Dust must stay out of a robot's base where a steel connector panel, 350 × 104 mm with 8 mm corners, covers an opening of 306 × 68 mm. The part lies between the panel and the unmachined cast face. Eight M6 screws hold the panel at x ±54 and ±162, y ±43 mm from the opening's middle, each through a steel spacer 10 mm in diameter that keeps panel and face 4 mm apart. Dealers open the panel for service and close it again. The hall is dry. One is used per robot, 300 a year.

The spacers fix the gap at 4 mm, so the seal's free thickness sets its squeeze. I take 6 mm closed-cell foam: it is pressed by a third, which follows an uneven casting and still lets the foam recover when the panel is opened. Solid rubber squeezed that far would push hard enough to bow the panel between its screws.

The outline matches the panel and the window matches the opening, so the frame is 22 mm wide at the ends and 18 mm along the sides. Eight 10 mm holes fit round the spacers, which also hold the soft frame in place during closing. Each hole leaves 4 mm of foam on both sides, so the seal runs unbroken past every screw.

The frame is cut in one piece from sheet by laser, which needs no tool at this volume and leaves no joints in the corners.

The part in build123d (millimetres):

```python
"""Gasket."""

from build123d import *

PANEL = (350, 104, 5)
PANEL_OPENING = (306, 68)
GASKET_T = 6
SPACER = (10, 4)
PANEL_SCREWS = [(x, y) for x in (-162, -54, 54, 162) for y in (-43, 43)]
PANEL_CORNER = 8

with BuildPart() as gasket:
    with BuildSketch():
        RectangleRounded(*PANEL[:2], PANEL_CORNER)
        RectangleRounded(*PANEL_OPENING, PANEL_CORNER, mode=Mode.SUBTRACT)
        with Locations(*PANEL_SCREWS):
            Circle(SPACER[0] / 2, mode=Mode.SUBTRACT)
    extrude(amount=GASKET_T)

result = gasket.part
```
